A machine deck stands on M16 levelling feet. Each foot's threaded stem passes upright through a hollow steel rail and is locked by a nut below the rail and another above the deck. Tightened nuts would squeeze the rail flat; this part prevents that.

- Rail: box section 60 mm high and 80 mm wide, 6 mm wall. The stem crosses its 60 mm height in the middle.
- A 10 mm deck plate lies on top of the rail, with a 17.5 mm hole for the stem.
- The lower nut, 24 mm across flats, bears directly on the rail's underside.
- The nuts are tightened to a pull of about 25 kN.
- The stem must slide through freely for levelling.
- Needed: 240 a year.

The pull of the nuts needs a straight path from the deck plate to the lower nut, so I put a tube round the stem through the whole rail. It is 60 mm long, flush with both outer faces: the deck plate rests on one end and the nut on the other.

The bore is 17 mm, which lets an M16 stem slide. The outside is 22 mm, just inside the nut's 24 mm flats, so the nut covers the whole ring. The wall of 2.5 mm has an area of π/4 × (22² − 17²) = 153 mm². At 25 kN that is 163 MPa, below S235's 235 MPa even if the rail carries nothing.

Plain steel tube comes close to this shape already, so two saw cuts make the part. It is welded into the rail and coated with it.

The part in OpenSCAD (millimetres):

```openscad
// Foot sleeve. Keeps a foot's nuts from crushing the rail

$fn = 96;

rail_high = 60;
foot_sleeve = 22;
foot_sleeve_wall = 2.5;
eps = 0.01;

module sleeve(bore, d, z0, z1) {
    translate([0, 0, z0])
        difference() {
            cylinder(d = d, h = z1 - z0);
            translate([0, 0, -eps])
                cylinder(d = bore, h = z1 - z0 + 2 * eps);
        }
}

sleeve(foot_sleeve - 2 * foot_sleeve_wall, foot_sleeve, 0, rail_high);
```
